Lid wanted for the housing round a robot's extinguisher vessel. It must come off for service while the hose stays connected.

Datum: the vessel's axis; x to the rear, y to the far side. The housing's wall is 245 long and 250 wide outside, with corners of 85 at the front and 50 at the rear. A ring inside it has M4 threads at (-26.5, ±117), (47.5, ±117), (-114.5, ±36) and (114.5, ±36).

A hose fitting stands up through the lid at (-49.5, -80); its nuts are up to 35 across. Beside it, at (-35.8, -57.9), a cable bush 16 across stands 2 proud of the ring. The pressure gauge and the fill valve lie underneath at (0, 32) and (0, -32). Each must be seen or reached through a clear snap-in plug for a 40 mm hole.

The lid is in plain view, gets wet with agent and washing water, and may be leaned on. 50 a year.

Flat sheet is enough, because the wall and the ring support the edge all round. I use 1.5 mm stainless steel 304, which stands the water without paint. It is cut by laser and polished.

The outline is that of the wall, so the lid covers its top edge. Eight 4.5 mm holes take the M4 screws.

The hose fitting gets a 37 mm hole, 1 mm clear all round the largest nut, so the lid can be lifted over the nuts and up along the hose. The cable bush would still catch, so I run an 18 mm wide slot from that hole to the bush and round it, again with 1 mm of play. Hose and cable then share one opening.

Two 40 mm holes over the gauge and the fill valve take the clear plugs. They leave 24 mm of sheet between them.

The model, in CadQuery:

```python
"""Tank lid. The vessel's axis stands at x = 117.5 (TANK_X), y = 0; z = 0 is the lid's underside."""

import cadquery as cq

CLEAR = {4: 4.5}
TANK = dict(x0=-5, x1=240, half=125, front_r=85, rear_r=50, lid=1.5, fitting=(68, -80), port=40)
TANK_X = (TANK["x0"] + TANK["x1"]) / 2
CAMERA_LEAD = dict(off=26, notch=18)  # the cable beside the hose, a camera's lead: off is the distance from the fitting to its bush, notch the width of the slot
LID_SCREWS = [(x, y) for x in (91, 165) for y in (-117, 117)] + [(x, y) for x in (3, 232) for y in (-36, 36)]
VESSEL = dict(side_at=32)
FITTING = dict(hole=37)  # M16 x 1.5
SIDES = (-1, 1)

TAB_AT = cq.Plane(
    origin=(*TANK["fitting"], 0),
    xDir=(TANK["fitting"][0] - TANK_X, TANK["fitting"][1], 0),
    normal=(0, 0, 1),
)  # its x points away from the vessel
LID_PORTS = [(TANK_X, side * VESSEL["side_at"]) for side in SIDES]

# from the fitting's hole to the cable bush, and round it
slot = (
    cq.Workplane(TAB_AT)
    .center(-CAMERA_LEAD["off"] / 2, 0)
    .slot2D(CAMERA_LEAD["off"] + CAMERA_LEAD["notch"], CAMERA_LEAD["notch"])
    .extrude(TANK["lid"])
)

result = (
    cq.Workplane("XY")
    .center(TANK_X, 0)
    .rect(TANK["x1"] - TANK["x0"], 2 * TANK["half"])
    .extrude(TANK["lid"])
    # one radius at the front corners and another at the rear
    .edges("|Z and <X")
    .fillet(TANK["front_r"])
    .edges("|Z and >X")
    .fillet(TANK["rear_r"])
    .faces(">Z")
    .workplane(origin=(0, 0, 0))
    .pushPoints(LID_SCREWS)
    .hole(CLEAR[4])
    .faces(">Z")
    .workplane(origin=(0, 0, 0))
    .pushPoints([TANK["fitting"]])  # passes over the hose nuts
    .hole(FITTING["hole"])
    .faces(">Z")
    .workplane(origin=(0, 0, 0))
    .pushPoints(LID_PORTS)  # over the gauge and the fill valve
    .hole(TANK["port"])
    .cut(slot)
)
```
